- We need 3,000 a year of the magnetic core for an induction motor's rotor. It carries the magnetic flux and holds an aluminium cage that is cast through it.
- Duty: two poles, 400 Hz, 0.87 N m, up to 24,000 rpm.
- Datum: a shaft shoulder 21.5 mm across. Behind it the shaft's seat is 19.03 mm across and 105 mm long. The core must pass its torque to this seat and stay centred at speed.
- Around it stands a stator of 32 mm bore, from 0 to 105 mm behind the shoulder, with 18 slots. The air gap is to be 0.3 mm.
- The cage needs about 170 mm² of bars in total. Its end rings cover the core's end faces between 22 and 31 mm diameter.
- Torque should not pulse as bars pass the stator's slots.

The flux in the rotor alternates when the motor starts and slips, so the core is stacked from 0.35 mm sheets of M270-35A, stamped and interlocked. It is 105 mm long, to match the stator, and 31.4 mm across, which leaves the 0.3 mm gap.

Sixteen round holes of 3.7 mm give 16 x 10.75 = 172 mm² for the bars. They lie on a 27 mm circle, within the end rings, and leave 1.6 mm of iron between neighbours.

The holes are closed towards the air gap, so the steel itself holds the molten aluminium in. The bridge over each is only 0.35 mm, because flux that leaks through it makes no torque. So thin a web cannot be stamped cleanly. It is stamped at 0.55 mm, and the outside is ground after casting.

Each sheet is turned a little against the last, 20 degrees over the length. That is one stator slot, 360 / 18, so a bar never meets a slot all at once.

The 19 mm bore is shrunk on with 0.03 mm of interference, which centres it without a key.

The model, in FreeCAD:

```python
"""Rotor core. z = 0 is its rear end; the shaft's shoulder lies at z = STACK."""

import FreeCAD as App
import Part
from FreeCAD import Vector

GAP = 0.3  # air gap
STACK = 105
STATOR_BORE = 32
SLOTS = 18
BARS, BAR_D, BAR_R, SKEW = 16, 3.7, 13.5, 360 / SLOTS  # skewed by one stator slot
ROTOR_D = STATOR_BORE - 2 * GAP
ROTOR_BORE = 19


def rotor_bar():
    section = Part.Wire([Part.makeCircle(BAR_D / 2, Vector(BAR_R, 0, 0))])
    spine = Part.makePolygon([Vector(0, 0, 0), Vector(0, 0, STACK)])
    helix = Part.makeHelix(STACK * 360 / SKEW, STACK, 1)
    sweep = Part.BRepOffsetAPI.MakePipeShell(spine)
    sweep.setAuxiliarySpine(helix, True, 0)
    sweep.add(section)
    sweep.build()
    sweep.makeSolid()
    return sweep.shape()


stock = 0
bore_stock = 0

bar = rotor_bar()
core = Part.makeCylinder(ROTOR_D / 2 + stock, STACK)
core = core.cut(Part.makeCylinder(ROTOR_BORE / 2 - bore_stock, STACK))
core = core.cut([bar.rotated(Vector(0, 0, 0), Vector(0, 0, 1), i * 360 / BARS) for i in range(BARS)])

result = core
Part.show(result)
```
